The motor electronics of a small robot need a carrier that also takes their heat to the steel floor. 150 a year.

Datum: the carrier's centre, lying flat on the floor.
- Four M4 studs stand up from the floor at x ±102, y −48 and 22.
- The circuit board, 166 by 106, is centred at x −12. Its underside is 6 above the floor. It has six screws at x −90, −12 and 66, y ±48.5, on press-in spacers for 4.2 mm holes.
- Transistors give their heat through soft pads, 50 by 16 and 3.5 thick when free, at (−52, 6) and (28, 6).
- Long live pins need the full depth to the floor at (−56, 31) and (32, 31), 60 by 29 each; (−12, 37), 20 by 11; (−5, 4), 13 by 9; (64, 19) and (−88, 19), 12 by 16.
- A brake resistor, with M3 press-in studs at (77.3, −32.9) and (98.7, 6.9), takes up to 760 J in one stop.

Everything goes in through an opening of 270 by 220.

Heat has to spread sideways from two pads and a resistor before it enters thin steel, so I use aluminium, which conducts more than twice as well. The plate is 3 mm thick. That leaves 3 mm under the board, and the 3.5 mm pads are squeezed by 14% for good contact.

It also buffers a stop. The plate weighs about 156 g and stores 141 J per degree, so 760 J warms it by some 5 °C even if none reaches the floor.

At 216 by 110 it holds board and resistor side by side and passes the opening. Six windows under the long pins run into each other at two places, leaving four openings. Solid metal remains under both transistor pads.

Everything is flat, so one laser cut makes the outline, the windows, 4.5 mm holes for the floor studs and the holes for press-in spacers and studs. 5052 sheet is soft enough to press them into. It is tumbled to remove burrs and left bare.

CAD program (CadQuery, mm):

```python
"""Driver plate."""

from math import cos, radians, sin
import cadquery as cq

PLATE = 3
CLEAR = {3: 3.4, 4: 4.5, 5: 5.5, 6: 6.6, 8: 9, 12: 13}  # ISO 273 clearance holes
CLINCH_HOLE = {3: 4.2, 6: 8.7}
DRIVER_SHIFT = -12
DRIVER_SIZE = (166, 106)
DRIVER_HOLES = [(x, y) for x in (-78, 0, 78) for y in (-48.5, 48.5)]
SINK_L = 216
SINK_STUDS = [(x, y) for x in (-102, 102) for y in (-48, 22)]
DRIVER_PLUGS = {"supply": (0, 37), "phases": [(70.5, 35.5), (-70.5, 35.5)], "hall": [(70, -23), (-70, -23)], "link": (-24, -47), "control": (-44, -46.5), "dump": (7, 4),
                "release": [(76, 19), (-76, 19)]}
SINK_WINDOWS = [(-44, 31, 60, 29), (44, 31, 60, 29), (*DRIVER_PLUGS["supply"], 20, 11), (*DRIVER_PLUGS["dump"], 13, 9),
                *[(*plug, 12, 16) for plug in DRIVER_PLUGS["release"]]]  # x, y, width, height: under the pins of relays and power plugs
DUMP_AT = (88, -13)
DUMP_HOLES = [(-10.7, -19.85), (10.7, 19.85)]


def moved(points, at, yaw=0):
    """Points of a piece's plan, as they lie once the piece is turned by yaw and set down at a place."""
    c, s = cos(radians(yaw)), sin(radians(yaw))
    return [(at[0] + c * x - s * y, at[1] + s * x + c * y) for x, y in points]


DUMP_BOLTS = moved(DUMP_HOLES, DUMP_AT)
DRIVER_POSTS = moved(DRIVER_HOLES, (DRIVER_SHIFT, 0))


def rounded(width, height, radius):
    """A rounded rectangle, as thick as the plate."""
    return cq.Workplane("XY").rect(width, height).extrude(PLATE).edges("|Z").fillet(radius)


def pierced(width, height, radius, holes):
    """A rounded rectangle with round holes: holes is a list of (diameter, places)."""
    blank = rounded(width, height, radius)
    for d, places in holes:
        blank = blank.cut(cq.Workplane("XY").pushPoints(places).circle(d / 2).extrude(PLATE))
    return blank


plate = pierced(SINK_L, DRIVER_SIZE[1] + 4, 5, [(CLINCH_HOLE[3], DRIVER_POSTS), (CLEAR[4], SINK_STUDS), (3, DUMP_BOLTS)])
for x, y, width, height in SINK_WINDOWS:
    plate = plate.cut(rounded(width, height, 3).translate((x + DRIVER_SHIFT, y, 0)))

result = plate
```
